- Right-hand wall of a spin coater's hood, permanently joined to the folded sheet that forms front, slope and deck. No screw may show outside.
- Datum: the wall's outer face, the seam with the base (z 0) and the case's front (y 0), in mm.
- Folded sheet: aluminium, 2 thick. Upright front to z 70.5, then a slope 33° from upright, then the deck with its underside at z 149.5. Inner bend radii 2. The deck's edge lies 1.5 inside the datum face.
- The lid above the deck has a rounded edge of R20, centred 20 inward at z 143; the wall must run into that curve.
- Base below: flush outside. Rear panel: y 310.5.
- Three aluminium brackets, 24 wide, join the inner face at y 137 (z 0–22), y 112 (z 74–116) and z 59 (y 268–310).
- Load: hands on the case. Solvent splashes.
- 300 a year.

This wall is welded to 2 mm aluminium sheet, so it is the same: 5052 of 2 mm. Equal thicknesses heat evenly at the weld, and hood and wall can be powder coated together afterwards.

The outline is laser-cut to the inner faces of front, slope and deck. The folded sheet then covers the wall's front and sloping edges, and the joint lies on the outer corner, where it can be welded and dressed flush.

The wall is flat up to 143 mm. From there its top edge is rolled inward to an outer radius of 20 mm, so that the side runs on into the lid's rounded edge. The roll turns through only 19°, since it ends where it meets the underside of the deck's edge.

There are no holes. The brackets are welded to the inner face, which keeps every screw off the outer one.

CAD program (FreeCAD, mm):

```python
"""Right side. Origin: its outer face, on the seam, level with the case's front."""

import math
import FreeCAD as App
import Part
from FreeCAD import Vector

WIDTH = 255
DEPTH = 312
HEIGHT = 199
EDGE_R = 20  # the four long edges
SEAM_Z = 36  # the hood stands on the base here
KNEE_Z = 106.5  # the front begins to slope here
SLOPE = 33  # from upright
DECK_Z = 187.5
DECK_W = 252
AXIS_Y = 181  # spindle, bowl and window
STEEL_T = 1.5  # base and rear panel
HOOD_T = 2  # aluminium, which passes the lid magnet's field
HOOD_BEND = 2  # inner radius of the two creases
BACK_Y = DEPTH - STEEL_T  # the rear panel's inner face


def slope_y(z):
    """The sloped front's outer face at height z."""
    return (z - KNEE_Z) * math.tan(math.radians(SLOPE))


def hood_profile(inset=0):
    """The hood seen from the right, from the seam up."""
    deck = DECK_Z - inset
    knee = KNEE_Z - inset * math.tan(math.radians(SLOPE / 2))
    brow = slope_y(deck) + inset / math.cos(math.radians(SLOPE))
    points = [(inset, 0), (BACK_Y, 0), (BACK_Y, deck - SEAM_Z), (brow, deck - SEAM_Z), (inset, knee - SEAM_Z), (inset, 0)]
    return Part.Face(Part.makePolygon([Vector(0, y, z) for y, z in points]))


straight = HEIGHT - EDGE_R - SEAM_Z
run, rise = DECK_W / 2 - (WIDTH / 2 - EDGE_R), DECK_Z - HOOD_T - SEAM_Z - straight  # the roll ends under the deck's edge
roll = math.atan2(rise, run)


def roll_point(radius, angle):
    """A point on the rolled long edge, seen from the front."""
    return Vector(-EDGE_R + radius * math.cos(angle), 0, straight + radius * math.sin(angle))


inner_r = EDGE_R - HOOD_T
outer = [roll_point(EDGE_R, a) for a in (0, roll / 2, roll)]
inner = [roll_point(inner_r, a) for a in (roll, roll / 2, 0)]
section = Part.Wire([
    Part.LineSegment(Vector(0, 0, 0), outer[0]).toShape(),
    Part.Arc(*outer).toShape(),
    Part.LineSegment(outer[-1], inner[0]).toShape(),
    Part.Arc(*inner).toShape(),
    Part.LineSegment(inner[-1], Vector(-HOOD_T, 0, 0)).toShape(),
    Part.LineSegment(Vector(-HOOD_T, 0, 0), Vector(0, 0, 0)).toShape(),
])
side = Part.Face(section).extrude(Vector(0, BACK_Y, 0))

hood = hood_profile(HOOD_T).translated(Vector(-EDGE_R, 0, 0)).extrude(Vector(2 * EDGE_R, 0, 0))
creases = [
    e for e in hood.Edges
    if abs(e.CenterOfMass.x) < 1 and e.CenterOfMass.z > 1 and e.CenterOfMass.y < AXIS_Y
]
hood = hood.makeFillet(HOOD_BEND, creases)

result = side.common(hood)
Part.show(result)
```
